A belt pulley turns in a pocket that is open at the top of its bearing block. Fingers and loose screws must be kept out.
- The block's top is flat, 80 mm wide and 56 mm long.
- Two blind M3 threads, 7 mm deep, lie 42 mm apart across the block, on a line 30 mm from its front edge.
- The pocket is 30 mm wide, midway between the threads. It reaches 18 mm in front of that line and 16 mm behind it.
- The screws are M3 x 6 with button heads.
- Nothing loads it but a hand. It comes off whenever the pulley is serviced.
- Indoors; 48 a year.

With no load but a hand, a flat sheet is enough. I cut it by laser from 1.52 mm 5052, which needs no tool at 48 a year and no bending.

The lid is 52 x 44 mm, centred on the screw line. It overlaps the pocket by 11 mm at each side, where the screws are, by 4 mm in front and by 6 mm behind. It also stays inside the block's edges, so nothing stands out to catch a sleeve.

The corners are rounded to 3 mm for the same reason. Two 3.4 mm holes take the screws, which enter the block by about 4.5 mm of the 7 mm there. Two screws are quick to remove, and the lid fits either way round across the block.

The model, in build123d:

```python
"""Pulley lid."""

from build123d import *

CLEARANCE = {3: 3.4, 4: 4.5, 5: 5.5, 6: 6.6, 8: 9}
SHAFT_Y = -30
LID_W, LID_L, LID_T, LID_SCREW_X = 52, 44, 1.52, 21
LID_SCREWS = [(s * LID_SCREW_X, SHAFT_Y) for s in (-1, 1)]

with BuildPart() as lid:
    with BuildSketch():
        with Locations((0, SHAFT_Y)):
            RectangleRounded(LID_W, LID_L, 3)
        with Locations(*LID_SCREWS):
            Circle(CLEARANCE[3] / 2, mode=Mode.SUBTRACT)
    extrude(amount=LID_T)

result = lid.part
```
